At each end of the snow blade, something has to brace the folded sheet from behind and tie it to the stiffener. The blade is 3 mm steel, 1,290 mm wide.

Take the upper fold, on the front face, as datum. Above it a strip 90 mm deep leans 17° forward of the middle strip, which runs 90 mm down to the next fold. The sheet's top corners are rounded to 45 mm, so at this part's outer face the sheet ends 54 mm above the datum. A 30 mm square tube lies against the middle strip's back, from 25 to 55 mm below the datum, and runs out to the blade's end. Above the tube, the next support is an arm 149 mm further in; below it, a gusset 34 mm further in.

Snow presses with 1,800 N over the whole width. Half the bay to the arm, 75 mm, falls to this part: 105 N, in the middle of the upper strip. Slush and road salt reach it. We need 600 a year.

Bracing a fold from behind takes depth, not weight, so the rib is a flat plate on edge: laser-cut S235, 4 mm, welded to the sheet and the tube.

Its front edge follows the sheet's back, from 50 mm above the fold to 84 mm below it, and so holds the two strips at their angle. A notch 30.3 mm wide and 30.1 mm deep straddles the tube with just enough play to slip on. At its narrowest, 6.8 mm of plate runs on behind the tube, so the rib stays in one piece and can be welded round it.

The load is small. 105 N acting 45 mm above the fold gives 4.7 N m, or about 20 MPa beside the fold, where the plate is 19 mm deep. The thickness is therefore chosen for sound welds to the 3 mm sheet. The rear corners are rounded to 6 mm.

CAD program (FreeCAD, mm):

```python
"""Blade rib, in side view: X forward, Y up. The datum, the upper fold on the sheet's front face, is at (593.8, 306.5)."""

from math import cos, radians, sin, tan
import FreeCAD as App
import Part
from FreeCAD import Vector

PLATE = 4
STUB = 30
BLADE_T = 3
BLADE_TOP, BLADE_FACETS = (569, 393), [(90, -74), (90, -57), (64, -37)]  # length and slope of each facet
STIFFENER_AT = 40


def polar(r, angle, centre=(0, 0)):
    return centre[0] + r * cos(radians(angle)), centre[1] + r * sin(radians(angle))


BLADE_LINE = [BLADE_TOP]
for length, slope in BLADE_FACETS:
    BLADE_LINE.append(polar(length, slope, BLADE_LINE[-1]))


def on_facet(k, along, out=0):
    """A point so far down facet k, and so far in front of its face."""
    return polar(out, BLADE_FACETS[k][1] + 90, polar(along, BLADE_FACETS[k][1], BLADE_LINE[k]))


def blade_back(k):
    """Where the back of facet k meets that of the one above."""
    return on_facet(k, -BLADE_T * tan(radians(BLADE_FACETS[k][1] - BLADE_FACETS[k - 1][1]) / 2), -BLADE_T)


def stiffener_notch():
    near, far, deep = STIFFENER_AT - STUB / 2 - 0.15, STIFFENER_AT + STUB / 2 + 0.15, -BLADE_T - STUB - 0.1
    return [on_facet(1, far, -BLADE_T), on_facet(1, far, deep), on_facet(1, near, deep), on_facet(1, near, -BLADE_T)]


rounded = [(569, 275), (587, 233)]
outline = [*rounded, on_facet(1, 84, -BLADE_T), *stiffener_notch(), blade_back(1), on_facet(0, 40, -BLADE_T)]

points = [Vector(x, y, -PLATE / 2) for x, y in outline]
piece = Part.Face(Part.makePolygon(points + points[:1])).extrude(Vector(0, 0, PLATE))

corners = [e for e in piece.Edges
           if any(e.CenterOfMass.distanceToPoint(Vector(x, y, 0)) < 0.01 for x, y in rounded)]
piece = piece.makeFillet(6, corners)

result = piece
Part.show(result)
```
